- Job: keeps a drive pinion from wandering along its shaft in the roll drive of an angiography C-arm.
- Shaft: 25 mm, plain in this stretch.
- Measured along the shaft from the middle of the drive housing: the pinion's hub ends at 30 mm (hub 44 mm across); the inner face of a 6005 ball bearing is at 111 mm.
- The bearing's inner ring is 32 mm across at its face. Nothing that turns may touch beyond that.
- The part turns with the shaft, at up to 50 rpm.
- The teeth are straight, so the end load is only rubbing and, when the shaft stands upright, the pinion's weight of about 40 N.
- The bearings must never be squeezed: leave 0.1 to 0.3 mm of end play on this side.
- It is slipped on by hand in a lightly greased housing.
- 400 a year.

The gap is 111 − 30 = 81.0 mm. I make the sleeve 80.8 mm long, which leaves 0.2 mm of play, in the middle of what is allowed.

The outside is 32 mm, the same as the bearing's inner ring, so the sleeve bears on nearly the whole ring face and stays off the seal and the outer ring. The bore is 25.2 mm, loose enough to slide on by hand.

With hardly any load, strength decides nothing. What matters is a true length and square ends, and turning gives both. Free-cutting steel turns cleanly, and starting from tube saves drilling out the core. All four edges have 0.5 mm chamfers, so that no burr holds the sleeve off the hub or the ring. Blackening is enough protection in a greased housing.

The model, in FreeCAD:

```python
"""Long spacer. z runs along the shaft from the end of the pinion's hub, 30 mm from the middle of the drive housing, toward the bearing."""

import FreeCAD as App
import Part
from FreeCAD import Vector

TRUCK_GAP = 5
LARGE_SHAFT = 25  # right-angle servo gearmotor


def turned(profile):
    """Revolves corners (radius, z) about the z axis."""
    points = [Vector(r, 0, z) for r, z in profile]
    face = Part.Face(Part.makePolygon(points + points[:1]))
    return face.revolve(Vector(0, 0, 0), Vector(0, 0, 1), 360)


ARC_X = 145
RACE_H = 22
SLEEVE_X = ARC_X + TRUCK_GAP
GUIDE_X = SLEEVE_X - RACE_H - TRUCK_GAP
ARC_HUB = (-30, 60)
ROLL_BEARING = (25, 47, 12)
SPACER_D, SPACER_FLOAT = 32, 0.2
SPACER_LENGTHS = [GUIDE_X - ROLL_BEARING[2] - abs(end) - SPACER_FLOAT for end in ARC_HUB]


def spacer_profile(length):
    inner, outer = LARGE_SHAFT / 2 + 0.1, SPACER_D / 2
    return [(inner + 0.5, 0), (outer - 0.5, 0), (outer, 0.5), (outer, length - 0.5), (outer - 0.5, length), (inner + 0.5, length), (inner, length - 0.5), (inner, 0.5)]


length = SPACER_LENGTHS[0]

spacer = turned(spacer_profile(length))

result = spacer
Part.show(result)
```
